Twenty times a year, a hydraulic pump has to be hung true on a diesel engine's flywheel housing, and this part joins the two. All sizes lie about the crankshaft axis, with the housing's rear face as datum. The housing is SAE 4: a 361.95 mm pilot bore, and twelve M10 threads 24 mm deep on a 381 mm circle, the first 15° from level. The pump is SAE C: a 127 mm pilot 9 mm high, and two M16 screws 181 mm apart on the level line, through a 16 mm flange. Its shaft reaches 56 mm ahead of the flange into a coupling whose 90 mm hub ends 2.2 mm behind the datum. The pumps behind weigh 79 kg, with their tail supported separately. The housing must breathe.

The thickness has to suit the coupling and the threads. With the pump's flange 20.4 mm behind the datum, its pilot ends 9.2 mm short of the coupling, and 38 mm of the shaft sits in the hub.

A spigot 5 mm high and 361.85 mm across centres the plate in the housing. With it the section is 25.4 mm, a stock plate. The M16 threads lie in that full section, so 40 mm screws find 24 mm of thread, 1.5 times their diameter.

The blank is a plasma-cut ring of S355. Spigot and 127 mm bore are milled in one set-up, because any offset between them would load the coupling on every turn. The bolt circle is drilled in a jig. Six 6.5 mm holes on a 310 mm circle, inside the spigot, vent the housing.

The part in FreeCAD (millimetres):

```python
"""Pump plate."""

import FreeCAD as App
import Part
from FreeCAD import Vector
from math import cos, radians, sin

SLAB = 25.4
CLEAR = {3: 3.4, 4: 4.5, 5: 5.5, 6: 6.6, 8: 9, 10: 11, 12: 13.5, 14: 15.5, 16: 17.5, 24: 26}
SAE_C_PILOT = 127
SAE_C_BOLTS = 181
SAE_4_PILOT, SAE_4_CIRCLE, SAE_4_OD = 361.95, 381, 404  # SAE J617 flywheel housing
PUMP_SPIGOT = 5


def polar(radius, angle):
    return radius * cos(radians(angle)), radius * sin(radians(angle))


def ring(circle, count, start=0):
    return [polar(circle / 2, start + 360 * k / count) for k in range(count)]


PUMP_PLATE, SAE_4_SPIGOT, VENT, VENTS = SLAB - PUMP_SPIGOT, SAE_4_PILOT - 0.1, 6.5, ring(310, 6, start=30)


def make_pump_plate():
    """SAE 4 flywheel housing to SAE C pump. The spigot points up; six small holes vent the housing."""

    def drill(diameter, points):
        return [Part.makeCylinder(diameter / 2, SLAB + 2, Vector(x, y, -PUMP_PLATE - 1)) for x, y in points]

    flange = Part.makeCylinder(SAE_4_OD / 2, PUMP_PLATE, Vector(0, 0, -PUMP_PLATE))
    spigot = Part.makeCylinder(SAE_4_SPIGOT / 2, PUMP_SPIGOT)
    body = flange.fuse(spigot).removeSplitter()

    holes = drill(SAE_C_PILOT, [(0, 0)])
    holes += drill(CLEAR[10], ring(SAE_4_CIRCLE, 12, start=15))
    holes += drill(16, ring(SAE_C_BOLTS, 2))
    holes += drill(VENT, VENTS)
    return body.cut(Part.makeCompound(holes))


result = make_pump_plate()
Part.show(result)
```
